Two of these carry the heater casing of a laboratory furnace above its lower frame rails. With 60 furnaces a year, 120 are needed.

Datum: middle of the part's length.
- Frame rails: 20 mm square, crossing below at 184 mm to each side. The part is joined to their tops.
- Casing floor: flat, 20 mm above the rails' tops.
- M6 tie rods hold the casing down at 155 mm to each side. Each passes through the part and is tightened by a nut from below.
- Load: casing, lining and heaters, estimated at 24 kg, to be weighed. That is 24 × 9.81 / 2 = 118 N on each part.
- Cooling air rises beside the part, from 17 mm off its centreline outward.
- Dry, warm air inside the cabinet.

The height is settled by the 20 mm between rails and casing, and a 20 mm square tube fills it with flat faces on both sides. I use S235 with a 1.5 mm wall, sawn to 388 mm so that the ends are flush with the rails' outer faces. It is welded to the rails and powder-coated with the frame.

Strength is ample. The section modulus is about 600 mm³, so even with the whole load at mid-length the tube sees 118 × 368 / 4 / 600 = 18 MPa. A solid bar would weigh 1.2 kg instead of 0.3 kg and gain nothing.

What a thin tube does not stand is a tightened nut, which would press its walls together. So two 12.2 mm holes go right through, for 12 mm steel bushes that are welded in and take the clamping force. The holes lie 29 mm inward of the rails' centrelines. That leaves the nuts below free for a spanner.

The model, in FreeCAD:

```python
"""Bearer."""

import FreeCAD as App
import Part
from FreeCAD import Vector

TUBE = 20
TUBE_WALL = 1.5
TUBE_R = 2
BUSH_D = 12
POST_Y = 184
BEARER_L = 2 * POST_Y + TUBE
TIE_Y = 155
WELD_PLAY = 0.2
length = BEARER_L
bolts = 2 * TIE_Y


def rounded_bar(side, radius):
    """Square bar along x, centred on the origin, with its long edges rounded."""
    bar = Part.makeBox(length, side, side, Vector(-length / 2, -side / 2, -side / 2))
    long_edges = [e for e in bar.Edges if e.BoundBox.XLength > length / 2]
    return bar.makeFillet(radius, long_edges)


tube = rounded_bar(TUBE, TUBE_R).cut(rounded_bar(TUBE - 2 * TUBE_WALL, TUBE_R - TUBE_WALL))
for x in (-bolts / 2, bolts / 2):
    tube = tube.cut(Part.makeCylinder((BUSH_D + WELD_PLAY) / 2, 2 * TUBE, Vector(x, 0, -TUBE)))

result = tube
Part.show(result)
```
